Four of these pull a switch box down onto a busway duct; we need 6,000 a year. Each is worked by one M6 bolt from below, tightened to 5 N m.

From the bolt's axis, going toward the duct: a guide skirt stands at 12.5 to 14 mm, with a window 25 mm wide. Behind it the duct's rim spans 14.4 to 19 mm. The rim's underside, where you grip, is 14 mm below the flat steel the bolt pulls toward; the window runs from 10.5 to 19.5 mm below it. That flat runs at least 40 mm the other way and can take the reaction.

The fitter must be able to draw the clamp clear of the rim without removing the bolt. Off the duct, it rests on a spacer 12 mm long round the bolt. It should bite through paint.

I make it a small lever: toe under the rim, bolt in the middle, heel on the flat steel. It is laser cut from 4 mm S355 with one bend for the heel, then zinc plated.

The toe is 24 mm wide for the 25 mm window and reaches 19 mm from the bolt, under the full rim. The 6.6 mm bolt slot allows 5 mm of sliding, enough to clear the 4.6 mm rim. Behind the window the body widens to 42 mm.

A flat, plated toe wouldn't reliably bite through the rim's paint. So two barbs 0.5 mm high and 4 mm wide are struck up from its top face with a chisel punch before plating, 16 mm from the bolt and 12 mm apart. Tightened, the clamp tips by 2.5 mm over the 36 mm from heel to barbs. That still leaves the barbs 0.4 mm to sink in before the toe's flat face meets the rim's near edge, and a coat of paint is about 0.1 mm. With its barbs the toe is 4.5 mm high, and slides through the 5.5 mm between the rim's underside and the window's lower edge.

At 5 N m the bolt pulls about 5 / (0.2 x 0.006) = 4.2 kN. With the heel 20 mm behind and the barbs 16 mm ahead, the toe presses with 4.2 x 20 / 36 = 2.3 kN. That bends the 35.4 x 4 mm section beside the slot to about 390 MPa at its skin. S355 just yields there, with a third as much again in reserve through the section; S235 would stay bent. So 5 N m is a ceiling.

The part in build123d (millimetres):

```python
"""Busway clamp."""

from build123d import *

HEAVY = 4
STRIP = 1.2
M6_CLEAR = 6.6
CLAMP_W = 24
CLAMP_BODY_W = 42
CLAMP_DROP = 12
BARB_H = 0.5
CUT = Mode.SUBTRACT


def outline(*corners):
    """A polygon of (x, y) and rounded (x, y, radius) corners."""
    with BuildSketch() as s:
        Polygon(*[c[:2] for c in corners], align=None)
        for x, y, r in (c for c in corners if len(c) == 3):
            fillet(s.vertices().sort_by_distance((x, y, 0))[0], r)
    return s.sketch


def bent(t, *points, r=0):
    """The section of bent sheet about its middle line."""
    r = r or (2 * t if t <= STRIP else t)
    ways = [(Vector(b) - Vector(a)).normalized() for a, b in zip(points, points[1:])]
    sides = {1: [], -1: []}
    for point, a, b in zip(points, ways[:1] + ways, ways + ways[-1:]):
        mitre, turn = Vector(0, 0, 1).cross(a + b) * (t / 2 / (1 + a.dot(b))), a.cross(b).Z
        for side, corners in sides.items():
            x, y, _ = Vector(point) + mitre * side
            corners.append((x, y, r if turn * side > 0 else r + t) if abs(turn) > 1e-6 else (x, y))
    return outline(*sides[-1], *sides[1][::-1])


z, toe, body = -CLAMP_DROP - HEAVY / 2, CLAMP_W / 2, CLAMP_BODY_W / 2
half = [(toe, -19), (toe, -11, 2), (body, -5, 3), (body, 20 + HEAVY)]
with BuildPart() as p:
    with BuildSketch(Plane.YZ):
        add(bent(HEAVY, (20, 0), (20, z), (-19, z)))
    extrude(amount=body, both=True)
    with BuildSketch():
        add(outline(*half, *[(-x, *rest) for x, *rest in half[::-1]]))
        SlotCenterPoint((0, -2.5), (0, 0), M6_CLEAR, mode=CUT)
    extrude(amount=2 * z, mode=Mode.INTERSECT)
    for h, mode in ((BARB_H, Mode.ADD), (-BARB_H, CUT)):  # barbs that bite through paint, each struck up out of its notch
        for x in (-6, 6):
            with BuildSketch(Plane.YZ.offset(x)):
                with Locations((-16, -CLAMP_DROP)):
                    Polygon((0, 0), (0, h), (-2 * h, 0), align=None)
            extrude(amount=2, both=True, mode=mode)

result = p.part
```
